- Spinning half of a drone motor: carries the magnets and drives the propeller.
- Datum z = 0: the top of a 16 mm shim on the upper bearing, where the bell rests.
- Shaft: 12 mm, and 12.04 mm where it is pressed into the bell from above; its 16 mm head seats at z = 6.
- Propeller hub: 40 mm across, seats at z = 6; four M3 screws at (±11, ±11) reach 6 mm down.
- Magnet ring: outside 101 mm, 112 g, from z = -5 to -19.
- Stator inside: 92 mm across, coils up to z = -2.5.
- Fixed base below: rim 104 mm across, top at z = -28.5; inner step 98 mm across, top at z = -26. Spray must not get in there easily.
- 4,200 rpm, 108 N of thrust, 3.5 N m. The windings need a flow of air.
- 1,200 a year.

At 4,200 rpm (440 rad/s) the magnets pull outward: 0.112 kg x 440² x 0.05 m / 2π = 173 N of hoop tension. Over a skirt of 1.47 x 14 mm that is 8 MPa, so 6061-T6 with a thin wall is ample, and a light rim answers the throttle faster. All running surfaces are turned, since they must be true to the shaft.

The ceiling is 1.5 mm thick and rises to a 6 mm boss in the middle. That gives the shaft a 6 mm press seat and the hub screws 6 mm of thread. Thrust pushes the boss against the shaft's head, so it doesn't rely on the press fit.

A shoulder at z = -5 sets the magnet ring's height. The skirt ends at z = -27, 1.5 mm above the base's rim and 1 mm below the top of its step, as a simple labyrinth. Twelve 6 mm slots, milled through the top corner, throw air out and draw more through the windings.

CAD program (FreeCAD, mm):

```python
"""Motor bell. With its shaft and magnets in, it is balanced to G6.3 by epoxy under the ceiling."""

import FreeCAD as App
import Part
from FreeCAD import Vector

MOTOR_D = 104
SHAFT_D = 12
RING_D = 101
RING_SEAT = -5
BELL_SKIRT, BELL_TOP, BELL_BOSS, BELL_BOSS_D = -27, 1.5, 6, 42
FAN_SLOTS, FAN_R, FAN_W, FAN_FLOOR = 12, 37, 6, -4  # slots in the bell's rim draw air up through base and stator
HUB_SCREW = 11
CORNERS = [(1, 1), (-1, 1), (-1, -1), (1, -1)]


def half_section(points):
    """The face that is revolved about Z, from (radius, z) corners."""
    corners = [Vector(r, 0, z) for r, z in points]
    return Part.Face(Part.makePolygon(corners + corners[:1]))


def fan_slot():
    """The cutter of the slot on +x, round at its inner end and open through the rim."""
    outer = MOTOR_D / 2 + 1
    a = Vector(FAN_R, FAN_W / 2, FAN_FLOOR)
    b = Vector(FAN_R, -FAN_W / 2, FAN_FLOOR)
    c = Vector(outer, -FAN_W / 2, FAN_FLOOR)
    d = Vector(outer, FAN_W / 2, FAN_FLOOR)
    end = Part.Arc(a, Vector(FAN_R - FAN_W / 2, 0, FAN_FLOOR), b).toShape()
    wire = Part.Wire([end, Part.makeLine(b, c), Part.makeLine(c, d), Part.makeLine(d, a)])
    return Part.Face(wire).extrude(Vector(0, 0, BELL_TOP - FAN_FLOOR))


RING_R = RING_D / 2 + 0.03
BELL_OUTSIDE = [(BELL_BOSS_D / 2, BELL_BOSS), (BELL_BOSS_D / 2 + 4, BELL_TOP), (MOTOR_D / 2 - 2, BELL_TOP), (MOTOR_D / 2, BELL_TOP - 2), (MOTOR_D / 2, BELL_SKIRT)]
BELL_INSIDE = [(RING_R + 0.3, BELL_SKIRT), (RING_R, BELL_SKIRT + 0.3), (RING_R, RING_SEAT), (49, RING_SEAT), (49, 0), (SHAFT_D / 2, 0), (SHAFT_D / 2, BELL_BOSS - 0.4), (SHAFT_D / 2 + 0.4, BELL_BOSS)]
HUB_SCREWS = [(i * HUB_SCREW, j * HUB_SCREW) for i, j in CORNERS]

bell = half_section(BELL_OUTSIDE + BELL_INSIDE).revolve(Vector(0, 0, 0), Vector(0, 0, 1), 360)
slot = fan_slot()
bell = bell.cut([slot.rotated(Vector(0, 0, 0), Vector(0, 0, 1), i * 360 / FAN_SLOTS) for i in range(FAN_SLOTS)])
bell = bell.cut([Part.makeCylinder(3 / 2, BELL_BOSS + 2, Vector(x, y, -1)) for x, y in HUB_SCREWS])

result = bell
Part.show(result)
```
